Inner half of a walking toy's left leg, the half that carries the load. Datum: hip axis for y (back) and z (up); x outward from the robot's middle.

- Hip: a 12 mm crank eccentric, x = 17.3 to 21.4, with a 14 mm retaining flange outside it.
- Guide: a fixed 4.6 mm bush, between faces at x = 17.1 and 21.05. In each turn it moves from 33.3 to 38.7 mm above the hip, while the leg rocks ±4.3°.
- The pelvis has a pad at x = 16.9, just above the hip.
- Ankle: a 4 mm peg at z = −83.3.
- A link, x = 22.9 to 25.3, runs down inside to a point 20 mm behind the ankle.
- Outer half: meets at x = 27.5, with screws 2.3 × 8 at (y, z) = (−4.5, −14.3) and (−2.4, −63.3), and 1.6 mm pegs at (−7.6, 5.9) and (13.9, −51.3).
- Black panels fill openings in the front of thigh and shin.
- Load: a brief 30 N sideways at the ankle, outward, as when the feet are pulled apart.

The guide and the hip together steer the leg, so I put both in this half, where no seam can shift them. It is moulded ABS, 1.5 mm thick, drawn straight off at the seam.

A tongue, 3.6 mm thick, rises from the hip. Its slot is 4.75 mm wide and 10.95 long, which leaves about 0.5 mm beyond the bush at each end. The sideways tug puts up to 30 × 83.3/33.3 = 75 N on the tongue. Its root, 14.8 mm wide, could not bear that alone, but it flexes until it lands on the pelvis pad. The root has a 0.8 mm radius.

The thigh panel's opening cuts away the front wall just where the bending is high. A 1 mm rib runs down behind the opening, and a second goes from the upper screw's boss past the opening's corner to the hip. Both widen into that boss. Near the ankle the wall is cut open for the link's lower end.

The model, in FreeCAD:

```python
"""Leg inner left. Here z is measured from the floor; the hip axis lies at z = 96.3."""

import math
import FreeCAD as App
import Part
from FreeCAD import Vector


def oblong(u0, u1, v0, v1, radius=0):
    return [(u0, v0, radius), (u1, v0, radius), (u1, v1, radius), (u0, v1, radius)]


def flipped(corners):
    return [(-u, *rest) for u, *rest in reversed(corners)]


def both(corners):
    """A symmetric outline, or set of places, from its half at +u."""
    return [*corners, *flipped([c for c in corners if c[0]])]


WALL = 1.5
DRAFT = 1.5  # degrees on outer walls
PIN_DRAFT = 0.6  # degrees on posts, ribs and bores
SHUT_DRAFT = 3.5  # degrees on the edges of windows, where core and cavity shut on each other
PLAY = 0.2  # across a moulded running fit
CLOSE_PLAY = 0.15  # across the journals that set the gait; journal and bore have the same draft
LIP_T, LIP_STEP, LIP_H, LIP_PLAY = 1, 0.45, 1, 0.08  # a seam's lip, and the step for it in the other half's wall
FAR = 40  # a boss drawn this long has reached its wall
CLEAR_D = 2.6
SPIGOT_D, SPIGOT_H = 3.8, 1
WELL_D, WELL_BOSS_D, WELL_FLOOR = 4.9, 7, 2.6
PEG_HOLE_D, PEG_H, PEG_BOSS_D = 1.9, 2.5, 3.9
CRANK_Z, GUIDE_Z, THROW = 99, 135, 2.7  # a foot lifts 5.4 and steps 18
ECCENTRIC_D = 12
LEG_X = 17.3
LINK_X = 22.9
CRANK_FLANGE_X = 21.4
BUSH_D = 4.6
TONGUE_T = 3.6
LEG_SEAM, ANKLE_Z = 27.5, 13
HIP_Z = CRANK_Z - THROW
LEG_ROWS = ((7, 18.9, 41, -2.6, 2.6, 0.85), (8.7, 18.6, 41.4, -4.6, 4.6, 0.85), (13, 18.5, 41.8, -6.4, 6, 0.85), (17, 18.4, 42.1, -9.4, 7.6, 0.82), (21.5, 16.4, 43.8, -11.2, 11, 0.8),
            (29, 14.9, 44.7, -12.8, 13.6, 0.78), (38, 13.3, 45.4, -15.6, 16.2, 0.74), (45.5, 12.6, 45.2, -17, 17, 0.72), (53, 13.8, 42.8, -15.2, 14.8, 0.72),
            (59, 16.3, 39.4, -12.6, 11.8, 0.74), (67, 17, 38.6, -12.2, 11, 0.78), (77, 17.6, 38.3, -13.2, 12, 0.8), (87, 17.8, 37.4, -13.4, 12.4, 0.8),
            (97, 17.9, 35, -12.6, 12.4, 0.82), (103.4, 18.1, 34.2, -10, 10, 0.84), (107.2, 18.4, 33.6, -5.8, 5.8, 0.85), (108.4, 19, 33, -2.6, 2.6, 0.85))
KNEE_Z, KNEE_D, KNEE_X = 65.3, 18, 13.4
KNEECAP_ROWS = ((58, 24, 31, -16.4, -9, 0.66), (59.5, 20.2, 34.8, -18.6, -7, 0.66), (62.8, 17.1, 37.9, -20, -5, 0.66), (67, 15.9, 39.1, -20, -5, 0.66),
                (70.4, 17.2, 37.8, -19.2, -5, 0.66), (72.6, 20.4, 34.6, -17.8, -6, 0.66), (73.6, 24, 31, -16.2, -7.5, 0.66))
KNEE_RIM, KNEE_RIM_PROUD = ((0, 55.4, 12), (7.4, 57.4, 8), (10, 63)), 0.7  # the ledge under the kneecap, measured from the seam
KNEECAP_CROWN, KNEECAP_FROM, KNEECAP_ROOM_Z = -10.5, -13, 70.7
PANELS = {"thigh": (((36.6, 72), (36.6, 74.2), (32.6, 77.6, 1), (32.4, 87, 2), (22.6, 87, 2), (22.4, 77.6, 1), (18.8, 74.2), (18.8, 72)), (-4.5, 82)),
          "shin": (((40.6, 22.2, 1), (40.6, 43.4, 4), (27.5, 44.4), (17.8, 43.4, 4), (18.2, 22.2, 1)), (-2.4, 33))}  # outline, and the screw behind it
PANEL_FROM = -6
LEG_SCREWS, LEG_PEGS = [at for _, at in PANELS.values()], [(-7.6, 102.2), (13.9, 45)]
LEG_RIB = oblong(-3.6, -2.6, 40, 87.5)  # it stiffens both halves behind the thigh panel's opening
HIP_RIB = ((-8.7, 82), (-7, 82), (-6.8, 84.3), (-7.7, 96), (-7.7, 101), (-8.7, 101))  # in the inner half, it carries the bending past that opening's corner
RIB_FLARE = ((-3.5, 71), (-2.7, 71), (-2, 80), (-4.6, 79))  # it widens LEG_RIB into the upper screw's boss; HIP_RIB widens by its own outline
RIB_ROOT_R, RIB_ROOTS = 0.8, ((20, -7, 89), (19, -4, 75), (19, -2, 76), (14.5, -4, 49), (14.5, -2, 49))  # their roots are rounded where they are thick
LEG_LIPS = {-1: [(46, 58), (88, 100)], 1: [(31, 42.5), (48, 101)]}  # at the front and the back, from and to z
TONGUE = ((7.4, HIP_Z - 7.6, 7), (7.4, 112), (4.8, GUIDE_Z + 5.2, 4.4))
TONGUE_PAD_Z, TONGUE_ROOT_R = 108.7, 0.8
LINK_WAY = oblong(2, 16, 11.5, 29.5)
ANKLE_PEG_D = 4


def point(axis, along, u, v):
    """The point at that place along the axis, X or Y; u and v are the other two coordinates, in the order x, y, z."""
    return Vector(along, u, v) if axis == "X" else Vector(u, along, v)


def slope(degrees):
    return math.tan(math.radians(degrees))


def line(a, b):
    return Part.LineSegment(a, b).toShape()


def outline(corners, axis, along, grow=0):
    """A closed outline square to the axis through corners (u, v) or (u, v, radius), moved outward by grow."""
    spots = [Vector(c[0], c[1], 0) for c in corners]
    hand = math.copysign(1, sum(a.cross(b).z for a, b in zip(spots, spots[1:] + spots[:1])))
    runs = []
    for k, corner in enumerate(corners):
        come, go = (spots[k] - spots[k - 1]).normalize(), (spots[(k + 1) % len(spots)] - spots[k]).normalize()
        out = Vector(come.y + go.y, -come.x - go.x, 0) * (hand / (1 + come.dot(go)))
        tip, convex = spots[k] + out * grow, math.copysign(1, come.cross(go).z * hand)
        if len(corner) > 2 and corner[2]:
            radius = max(corner[2] + grow * convex, 0.2)
            back = radius * math.sqrt((1 - come.dot(go)) / (1 + come.dot(go)))
            runs.append([tip - come * back, tip - (out - Vector(out).normalize()) * (radius * convex), tip + go * back])
        else:
            runs.append([tip])
    runs, edges = [[point(axis, along, p.x, p.y) for p in run] for run in runs], []
    for run, following in zip(runs, runs[1:] + runs[:1]):
        if len(run) > 1:
            edges.append(Part.Arc(*run).toShape())
        if (following[0] - run[-1]).Length > 1e-5:
            edges.append(line(run[-1], following[0]))
    return Part.Wire(edges)


def prism(corners, axis, start, end, draft=0, grow=0):
    """The outline drawn along the axis; it narrows from start to end by the draft."""
    first = outline(corners, axis, start, grow)
    if not draft:
        return Part.Face(first).extrude(point(axis, end - start, 0, 0))
    return Part.makeLoft([first, outline(corners, axis, end, grow - abs(end - start) * slope(draft))], True, True)


def turned(profile, at):
    """The profile (radius, x) revolved about the line along x through at (y, z)."""
    y, z = at
    corners = [Vector(x, y, z + r) for r, x in profile]
    face = Part.Face(Part.makePolygon(corners + corners[:1]))
    return face.revolve(Vector(0, y, z), Vector(1, 0, 0), 360)


def pin(at, start, end, d, draft):
    """A round pin or hole along x, of diameter d at start, which narrows toward end by the draft."""
    tip = d / 2 - abs(end - start) * slope(draft)
    return turned([(0, start), (d / 2, start), (tip, end), (0, end)], at)


def even(rows, count):
    """That many rows at even steps, on curves that pass through the given rows and never overshoot them."""
    steps = [math.hypot(b[0] - a[0], max(abs(v - u) for u, v in zip(a[1:5], b[1:5]))) for a, b in zip(rows, rows[1:])]
    rates = [[(v - u) / h for u, v in zip(a, b)] for a, b, h in zip(rows, rows[1:], steps)]
    slopes = [rates[0], *([2 * p * q / (p + q) if p * q > 0 else 0 for p, q in zip(a, b)] for a, b in zip(rates, rates[1:])), rates[-1]]
    starts, out = [0], []
    for h in steps:
        starts.append(starts[-1] + h)
    for i in range(count):
        run = i * starts[-1] / (count - 1)
        k = min(sum(start <= run for start in starts), len(steps)) - 1
        t, h = (run - starts[k]) / steps[k], steps[k]
        out.append([(1 + 2 * t) * (1 - t) ** 2 * a + t * (1 - t) ** 2 * h * p + t * t * (3 - 2 * t) * b + t * t * (t - 1) * h * q
                    for a, b, p, q in zip(rows[k], rows[k + 1], slopes[k], slopes[k + 1])])
    return out


def sunk(rows, depth):
    """The rows of the surface that lies depth under the given one, or over it if depth is negative."""
    fine, first, last = even(rows, 400), rows[0][0], rows[-1][0]
    out = []
    for row in even(rows, min(max(round((last - first) / 2.4), 3 * len(rows) // 2), 42)):
        along = first + depth + (row[0] - first) * (last - first - 2 * depth) / (last - first)
        if depth > 0:  # as far as a ball of that radius can roll inside
            near = [(r, math.sqrt(depth**2 - (r[0] - along) ** 2)) for r in fine if abs(r[0] - along) < depth]
            sizes = [way * min(way * r[i] - reach for r, reach in near) for i, way in zip((1, 2, 3, 4), (-1, 1, -1, 1))]
        else:
            sizes = [row[i] - way * depth for i, way in zip((1, 2, 3, 4), (-1, 1, -1, 1))]
        out.append((along, *sizes, row[5]))
    return out


def body(rows, depth=0, crown=None):
    """The half at -x of the seam of a sculpted body through rows (z, low and high x, low and high y, fullness: 0.55 an ellipse, 1 nearly square),
    with draft all round. depth: the surface that far under the skin. crown: the y where it stands highest."""
    rows, sections, rims = sunk(rows, depth), [], []
    for k, (place, high, _, a0, a1, fullness) in enumerate(rows):
        top = (a0 + a1) / 2 if crown is None else crown
        tilt = slope(DRAFT) * (1 - 2 * k / (len(rows) - 1)) ** 3

        def spot(y, x):
            return Vector(x, y, place + tilt * abs(x - LEG_SEAM))

        edges = []
        for end, way in ((a1, 1), (a0, -1)):
            lean = math.copysign(min(slope(DRAFT) * fullness * abs(high - LEG_SEAM), (1 - fullness) * abs(top - end)), top - end)
            poles = [spot(end, LEG_SEAM), spot(end + lean, LEG_SEAM + fullness * (high - LEG_SEAM)), spot(top + fullness * (end - top), high), spot(top, high)]
            curve = Part.BezierCurve()
            curve.setPoles(poles[::way])
            edges.append(curve.toShape())
        sections.append(Part.Wire(edges))
        rims.append((spot(a0, LEG_SEAM), spot(a1, LEG_SEAM)))
    skin, bases = Part.makeLoft(sections, False, False, False, 8), [line(*rims[0]), line(*rims[-1])]
    flat = [e for e in skin.Edges if abs(e.CenterOfMass.x - LEG_SEAM) < 1e-4]
    caps = [Part.Face(Part.Wire([*section.Edges, base])) for section, base in zip((sections[0], sections[-1]), bases)]
    seam = Part.Face(Part.Wire([flat[0], bases[0], flat[1], bases[1]]))
    shell = Part.makeCompound([*skin.Faces, *caps, seam])
    shell.sewShape()
    solid = Part.Solid(shell.Shells[0])
    if solid.Volume < 0:
        solid.reverse()
    return solid


def bosses(spots, face, d):
    """Round bosses that stand with their ends at face and widen toward their wall."""
    return [pin(at, face, face - FAR, d, -PIN_DRAFT) for at in spots]


def wells(spots, face):
    """The holes in which the screws' heads lie."""
    return bosses(spots, face - WELL_FLOOR, WELL_D)


def sockets(spots, face):
    """The seats for the other half's spigots, with the screws' clearance holes."""
    seat, floor = (SPIGOT_D + PLAY) / 2, face - (SPIGOT_H + 0.1)
    profile = [(0, face + 1), (seat, face + 1), (seat, floor), (CLEAR_D / 2, floor), (CLEAR_D / 2, face - (WELL_FLOOR + 0.5)), (0, face - (WELL_FLOOR + 0.5))]
    return [turned(profile, at) for at in spots]


def peg_holes(spots, face):
    return [pin(at, face + 2, face - (PEG_H + 0.5), PEG_HOLE_D + 0.04, PIN_DRAFT) for at in spots]


def spline(points):
    curve = Part.BSplineCurve()
    curve.interpolate(points)
    return curve.toShape()


def leg_steps():
    """The steps in this half's wall for the lips that stand over the seam from the other half."""
    start, end = LEG_SEAM + 0.3, LEG_SEAM - (LIP_H + 2 * LIP_PLAY)
    rows, strips = sunk(LEG_ROWS, WALL), []
    for way, spans in LEG_LIPS.items():
        column = 3 + (way > 0)
        for low, high in spans:
            room = [list(row) for row in rows if low <= row[0] <= high]
            room[0][0], room[-1][0] = room[0][0] - LIP_PLAY, room[-1][0] + LIP_PLAY
            a, b = ([Vector(start, row[column] + way * out, row[0]) for row in room] for out in (LIP_STEP - LIP_T, LIP_STEP + LIP_PLAY))
            strip = Part.Face(Part.Wire([spline(a), line(a[-1], b[-1]), spline(b), line(b[0], a[0])]))
            strips.append(strip.extrude(Vector(end - start, 0, 0)))
    return strips


def joined(shape, others):
    for other in others:
        shape = shape.fuse(other).removeSplitter()
    return shape


def knee_disc(depth=0):
    face, r = KNEE_X + depth, KNEE_D / 2 - depth
    return turned([(0, LEG_SEAM), (r + 0.5, LEG_SEAM), (r, face + 1.2), (r - 1.2, face), (0, face)], (0, KNEE_Z))


def tongue_room():
    """It leaves the tongue standing free."""
    room = prism(oblong(-12, 12, TONGUE_PAD_Z, GUIDE_Z + 12), "X", LEG_SEAM, LEG_X + TONGUE_T, SHUT_DRAFT)
    deep = [e for e in room.Edges if e.BoundBox.XMax < LEG_X + TONGUE_T + 0.01]
    return room.makeFillet(TONGUE_ROOT_R, [min(deep, key=lambda e: e.CenterOfMass.z)])


def leg_outside():
    rim = prism(both(KNEE_RIM), "Y", -7, -FAR / 2, DRAFT).translated(Vector(LEG_SEAM, 0, 0))
    leg = joined(body(LEG_ROWS), [
        body(KNEECAP_ROWS, crown=KNEECAP_CROWN),
        body(LEG_ROWS, -KNEE_RIM_PROUD).common(rim),
        knee_disc(),
        prism(both(TONGUE), "X", LEG_SEAM, LEG_X, PIN_DRAFT),
    ])
    leg = leg.cut(wells(LEG_SCREWS, LEG_SEAM))
    return leg.cut(pin((0, ANKLE_Z), LEG_ROWS[2][1] - 1, LEG_SEAM - 4, ANKLE_PEG_D + 0.08 + CLOSE_PLAY, PIN_DRAFT))


def middle(edge):
    return edge.valueAt(edge.getParameterByLength(edge.Length / 2))


def leg_inside():
    slot, hip_end = (BUSH_D + CLOSE_PLAY) / 2, CRANK_FLANGE_X - 0.1
    kneecap = prism(oblong(-FAR, KNEECAP_FROM, KNEE_Z, KNEECAP_ROWS[-1][0] + 0.2), "X", LEG_SEAM + 1, LEG_SEAM - 15, -PIN_DRAFT)  # it laps over the thigh panel
    kneecap_room = prism(oblong(-FAR, 0, KNEE_Z - 10, KNEECAP_ROOM_Z), "X", LEG_SEAM + 1, LEG_SEAM - 15, PIN_DRAFT)
    room = joined(body(LEG_ROWS, WALL), [
        body(KNEECAP_ROWS, WALL, KNEECAP_CROWN).common(kneecap_room),
        knee_disc(WALL),
        *[prism(corners, "Y", PANEL_FROM, -FAR / 2, grow=0.15).cut(kneecap) for corners, _ in PANELS.values()],
        prism(LINK_WAY, "X", LEG_SEAM, LINK_X - 0.4, PIN_DRAFT),
    ])
    for rib in (LEG_RIB, RIB_FLARE, HIP_RIB):
        room = room.cut(prism(rib, "X", LEG_SEAM - 0.5, LEG_SEAM - FAR / 2, -PIN_DRAFT))
    room = room.cut(bosses([(0, ANKLE_Z)], LEG_SEAM - 5, ANKLE_PEG_D + 2.3) + bosses(LEG_PEGS, LEG_SEAM, PEG_BOSS_D))
    room = room.cut(bosses(LEG_SCREWS, LEG_SEAM, WELL_BOSS_D) + bosses([(0, HIP_Z)], hip_end, ECCENTRIC_D + 4))
    roots = [min(room.Edges, key=lambda edge: (middle(edge) - Vector(*root)).Length) for root in RIB_ROOTS]
    room = room.makeFillet(RIB_ROOT_R, roots)
    room = room.fuse(sockets(LEG_SCREWS, LEG_SEAM) + peg_holes(LEG_PEGS, LEG_SEAM) + leg_steps()).removeSplitter()
    return joined(room, [
        pin((0, HIP_Z), CRANK_FLANGE_X, LEG_X - 1, ECCENTRIC_D + CLOSE_PLAY, PIN_DRAFT),
        tongue_room(),
        prism(oblong(-slot, slot, GUIDE_Z - 2 * THROW - slot - 0.4, GUIDE_Z + slot + 0.4, slot), "X", LEG_X - 0.1, LINK_X, -PIN_DRAFT),
    ])


result = leg_outside().cut(leg_inside()).removeSplitter()
Part.show(result)
```
